Below each motor of a drone a cover has to protect the speed controller, let in about 2 litres of cooling air a second, drain water and hold the lens of a lamp that shines down. Positions count from where the rotor's axis crosses the arm's, a 30 mm tube arriving along -x. The motor mount's underside at z = 1 has M3 threads at (-39, ±13.5) and (36.5, 0). The upper cover meets this one at z = 0, with a rim of 52 mm radius drawn out along the tube to x = -94, and takes 2.2 × 9.5 mm tapping screws from below at (-54, ±20) and (47.4, 0). The lens is a disc, 26 mm across and 2 mm thick, on the rotor's axis. Yearly quantity: 600.

Air, water and light all pass through the floor, so its openings decide the shape. Twelve slots, 14 × 6 mm, stand like rays round the lens. Together they open some 940 mm², so 2 litres a second enter at about 2 m/s, and water runs out the same way.

The lens is glued in a 26.2 mm ring, over a 21 mm window that leaves it a ledge.

The bowl is moulded in glass-filled nylon with a 1.6 mm wall, 28 mm deep. Three 8.8 mm bosses reach up to the mount and carry the pod; three thinner ones end at the joint and take the upper cover's screws. All six are hollow from below with 2 mm left under the screw heads, which keeps the heads out of sight and avoids thick lumps. Bosses and slots have 1° of draft along the mould's opening.

CAD program (build123d, mm):

```python
"""Pod bowl."""

import functools
import math
from bisect import bisect
from itertools import accumulate
from build123d import *

CLEAR_M3 = 3.4
DRAFT = 1
ARM_D = 30
SLAB_Z = (1, 9)
BOWL_SCREWS = [(-39, -13.5), (-39, 13.5), (36.5, 0)]
POD_WALL = 1.6
NECK_X = -94
NECK_L, NECK_RISE, NECK_LIP = 24, 7, 1.2  # the cone in which the neck runs out on the tube
NECK_LAND = 7  # where the neck closes round the tube
BOWL_ROWS = [(0, 52, 130, 16.3), (-8, 51.7, 129, 15.8), (-16, 49.5, 124, 12), (-21, 45, 78, 9), (-27, 37, 44, 8), (-28, 27, 28, 6)]
COWL_SCREWS = [(-54, -20), (-54, 20), (47.4, 0)]
LENS_D, LENS_T = 26, 2  # navigation lamp
INLETS, INLET_R, INLET_SIZE = 12, 25, (14, 6)  # cooling air comes in round the lamp, and water drains


def polar(r, angle, across=0):
    a = math.radians(angle)
    return r * math.cos(a) - across * math.sin(a), r * math.sin(a) + across * math.cos(a)


def loop(points, stretches):
    """The closed cubic spline that these control points guide, in so many edges."""
    ring, span = [*points, *points[:3]], len(points) // stretches
    return Wire([Edge.make_bspline(ring[k:k + span + 3], range(span + 7), 3) for k in range(0, len(points), span)])


def mix(shares, *rings):
    return [tuple(sum(s * v for s, v in zip(shares, values)) for values in zip(*points)) for points in zip(*rings)]


def refined(ring):
    """Twice the control points on the same curve, so that an offset stays even round the bends."""
    return [p for pair in zip(mix((1 / 8, 3 / 4, 1 / 8), ring[-1:] + ring, ring, ring[1:] + ring), mix((1 / 2, 1 / 2), ring, ring[1:] + ring)) for p in pair]


def flowing(rings, stretches, wall=0.0, count=24):
    """A loft that rises or sinks from z = 0, guided by rings of control points; with a wall, the room inside it, which runs past z = 0."""
    top, spans = rings[-1][0][2], len(rings) - 1
    way = math.copysign(1, top)
    if wall:
        rings = [refined(ring) for ring in rings]
    net = [mix((2, -1), *rings[:2]), *rings, mix((-1, 2), *rings[-2:])]

    def level(v):
        t = v - (i := min(int(v), spans - 1))
        return mix(((1 - t) ** 3 / 6, (3 * t**3 - 6 * t * t + 4) / 6, (-3 * t**3 + 3 * t * t + 3 * t + 1) / 6, t**3 / 6), *net[i:i + 4])

    def section(v, z=None):
        points = level(v)
        if not wall:
            return loop(points, stretches)
        rises = [Vector(r).normalized() for r in mix((1, -1), level(v + 0.01), points)]
        runs = mix((1, -1), points[1:] + points[:1], points[-1:] + points)
        points = [Vector(p) + rise.cross(Vector(run)).normalized() * (way * wall) for p, rise, run in zip(points, rises, runs)]
        return loop(points if z is None else [p + rise * ((z - p.Z) / rise.Z) for p, rise in zip(points, rises)], stretches)

    fine = [level(k / 8) for k in range(8 * spans + 1)]
    run = [0, *accumulate(sum(map(math.dist, a, b)) for a, b in zip(fine, fine[1:]))]
    steps = [((i := bisect(run, s := run[-1] * k / count) - 1) + (s - run[i]) / (run[i + 1] - run[i])) / 8 for k in range(1, count)]  # even steps: a loft through uneven ones bulges
    last = section(spans).bounding_box()
    solid = Solid.make_loft([section(0, -way * wall), *map(section, steps), section(spans, last.max.Z if way > 0 else last.min.Z)])
    return solid.split(Plane((0, 0, top - way * wall), z_dir=(0, 0, way)), Keep.BOTTOM) if wall else solid


def teardrop(z, r, tip, half):
    """A ring round the pod, drawn out into the neck on the tube."""
    points = [polar(1.047 * r, angle) for angle in (15, 45, 75, 105)] + [polar(1.047 * r + 0.04 * (tip - r), 135)]
    points += [(-r - share * (tip - r), wide * half) for share, wide in ((0.22, 1.3), (0.62, 1.03), (1, 0.8))]
    return [(x, y, z) for x, y in points + [(x, -y) for x, y in points[::-1]]]


def peg(at, z0, z1, d, draft=DRAFT):
    """A drafted round, d across at z1 and wider at z0."""
    root = d / 2 + abs(z1 - z0) * math.tan(math.radians(draft))
    return Solid.make_cone(root, d / 2, abs(z1 - z0), Plane((*at, z0), z_dir=(0, 0, z1 - z0)))


def pad(at, z0, z1, size, corner, draft=DRAFT, turn=0):
    """A drafted block with round corners, of that size at z1 and wider at z0."""
    more = abs(z1 - z0) * math.tan(math.radians(draft))
    with BuildPart(mode=Mode.PRIVATE) as block:
        for z, grow in ((z0, more), (z1, 0)):
            with BuildSketch(Plane.XY.offset(z)), Locations(at):
                RectangleRounded(size[0] + 2 * grow, size[1] + 2 * grow, corner + grow, rotation=turn)
        loft(ruled=True)
    return block.part


def shell(skin, room, inside, outside, notches=()):
    """A moulding: its skin less its room, with bosses and ribs inside, less its windows, wells and notches."""
    with BuildPart() as moulding:
        add(skin)
        add(room.cut(*inside), mode=Mode.SUBTRACT)
        add([*outside, *notches], mode=Mode.SUBTRACT)
    return moulding.part


def pod_half(rows):
    """Skin, room and tube notch of a pod's half; the neck runs out on the tube in a cone."""
    rings = [teardrop(*row) for row in rows]
    tip, root, root_x, wall = ARM_D + 2 * NECK_LIP, ARM_D + 2 * (NECK_LIP + NECK_RISE), NECK_X + NECK_L, POD_WALL * math.hypot(1, NECK_RISE / NECK_L)
    nose = turned([(NECK_X, 0), (80, 0), (80, 180), (root_x, 180), (root_x, root), (NECK_X, tip)])
    throat = turned([(NECK_X, 0), (80, 0), (80, 180), (root_x + 60, 180), (root_x, root - 2 * wall), (NECK_X, tip - 2 * wall)])  # keeps the wall even under the cone
    lean = math.copysign(math.tan(math.radians(2 * DRAFT)), rows[-1][0])
    room = (flowing(rings, 4, POD_WALL) & throat).split(Plane((NECK_X + NECK_LAND, 0, 0), z_dir=(1, 0, -lean)), Keep.TOP)
    notch = Solid.make_cylinder(ARM_D / 2 + 0.15, NECK_LAND + 10, Plane((NECK_X - 4, 0, 0), z_dir=(1, 0, 0)))
    return flowing(rings, 4) & nose, room, [notch]


@functools.cache
def pod_bowl_forms():
    (skin, room, notch), bottom = pod_half(BOWL_ROWS), BOWL_ROWS[-1][0]
    floor, seat = bottom + POD_WALL, SLAB_Z[0]
    bosses = [peg(at, bottom, seat, 8.8) for at in BOWL_SCREWS] + [peg(at, bottom, 0, 7) for at in COWL_SCREWS]
    bosses += [peg((0, 0), floor - 1, floor + LENS_T, LENS_D + 2.6) - peg((0, 0), floor + LENS_T, floor, LENS_D + 0.2)]
    wells = [peg(at, bottom - 1, seat - 2, 6.2) + peg(at, seat - 2, seat, CLEAR_M3) for at in BOWL_SCREWS]
    wells += [peg(at, bottom - 1, -2, 4.6) + peg(at, -2, 0, 2.5) for at in COWL_SCREWS]
    windows = [peg((0, 0), bottom, floor, LENS_D - 5)] + [pad(polar(INLET_R, a), bottom, floor + 2, INLET_SIZE, 2.5, turn=a) for a in range(180 // INLETS, 360, 360 // INLETS)]
    return skin.fuse(*[peg(at, -1, seat, 8.8) for at in BOWL_SCREWS]), room, bosses, [*wells, *windows], notch


def turned(outline, axis=Axis.X):
    """A round piece from its half section: (along the axis, diameter)."""
    with BuildPart(mode=Mode.PRIVATE) as round_piece:
        with BuildSketch(Plane.XY if axis == Axis.X else Plane.XZ):
            Polygon(*[(z, d / 2) if axis == Axis.X else (d / 2, z) for z, d in outline], align=None)
        revolve(axis=axis)
    return round_piece.part


result = shell(*pod_bowl_forms())
```
